The left wall of a pump cabinet on a trailer also helps to carry the hose boom on the cabinet's roof. Measure from the outside of the cabinet's rear cover, the trailer's centreline and the deck's top. The roof plate's underside is at 482 mm, with M10 bolts 162 mm out, at 70 and 315 mm from the rear. The deck has M10 bolts 226 mm out at the same two stations. The rear cover, 2 mm thick, is held by M6 screws 162 mm out, 95 and 405 mm up. The roof extends 195 mm out, the rear cover 191 mm; the hot casing begins at 386 mm. The boom can tip the roof with 900 N m in any direction. This wall needs no opening. 150 a year.

All three neighbours bolt on at right angles, so one folded sheet can do the whole job: a wall with flanges at top, rear and foot. It is 6 mm S235, laser-cut and bent, with its outer face 195 mm from the centreline.

The top and rear flanges turn inward, under the roof and behind the cover. The foot turns outward, so its bolts can be reached with the cabinet closed. The rear flange is tapped M6, six turns in 6 mm, and needs no nuts.

With the opposite wall 384 mm away, 900 N m sideways becomes a 2.3 kN pull, or 1.2 kN at each of the foot's two bolts. Forward or back is worse: the two walls share the moment, and with the bolts 245 mm apart one of them takes 900 / 2 / 0.245 = 1,840 N. Slantwise is worst: one corner's bolt takes part of both, at most √(1,170² + 1,840²) = 2,180 N. It is 34 mm from the wall's middle and bends about twice that length of flange, 68 mm, with 2,180 x 34 / 408 = 182 MPa. S235 yields at 235 MPa, so the foot holds. The wall ends at 372 mm, 14 mm short of the hot casing.

The part in OpenSCAD (millimetres):

```openscad
/*
Left panel.
*/

$fn = 96;

THIN = 2;
HEAVY = 6;
BEND = 1.5; // inside radius, in thicknesses
CLEAR_10 = 11;
DECK_Z = 495;
CABINET_Y = 195;
CABINET_LENGTH = 381;
CABINET_TOP = 985;
CABINET_T = 8;
CABINET_XS = [70, 315];
CABINET_BOLT_Y = 162;
CABINET_FOOT_Y = 226;
PANEL_ZS = [590, 900];

back = (BEND + 1) * HEAVY;
top = CABINET_TOP - CABINET_T - DECK_Z;
x0 = THIN + back;
x1 = CABINET_LENGTH - 9;
inner_y = CABINET_Y - HEAVY;
fold_y = CABINET_Y - back; // where the top and back flanges become straight
foot_y = CABINET_Y + BEND * HEAVY; // where the foot becomes straight
eps = 0.1;

// Points of a quarter-turn bend, from angle a to angle b
function arc(centre, r, a, b, n = $fn / 4) =
    [for (i = [0:n]) let (t = a + (b - a) * i / n) centre + r * [cos(t), sin(t)]];

// Foot, wall and top flange in one folded profile
module panel() {
    translate([x0, 0, 0])
        rotate([90, 0, 90])
            linear_extrude(x1 - x0)
                polygon(concat(
                    [[foot_y + 44, 0]],
                    arc([foot_y, back], back, 270, 180),
                    arc([fold_y, top - back], BEND * HEAVY, 0, 90),
                    [[fold_y - 42, top - HEAVY], [fold_y - 42, top]],
                    arc([fold_y, top - back], back, 90, 0),
                    arc([foot_y, back], BEND * HEAVY, 180, 270),
                    [[foot_y + 44, HEAVY]]
                ));
}

// Back flange, running into the wall
module back_flange() {
    translate([0, 0, back])
        linear_extrude(top - 2 * back)
            polygon(concat(
                [[THIN, fold_y - 38]],
                arc([x0, fold_y], back, 180, 90),
                [[x0 + HEAVY, CABINET_Y], [x0 + HEAVY, inner_y]],
                arc([x0, fold_y], BEND * HEAVY, 90, 180),
                [[THIN + HEAVY, fold_y - 38]]
            ));
}

// Bolt holes in the top flange and the foot
module bolt_holes() {
    for (x = CABINET_XS, y = [CABINET_BOLT_Y, CABINET_FOOT_Y])
        translate([x, y, -eps])
            cylinder(d = CLEAR_10, h = top + 2 * eps);
}

// Panel holes in the back flange
module panel_holes() {
    for (z = PANEL_ZS)
        translate([0, CABINET_BOLT_Y, z - DECK_Z])
            rotate([0, 90, 0])
                cylinder(d = 6, h = x0);
}

difference() {
    union() {
        panel();
        back_flange();
    }
    bolt_holes();
    panel_holes();
}
```
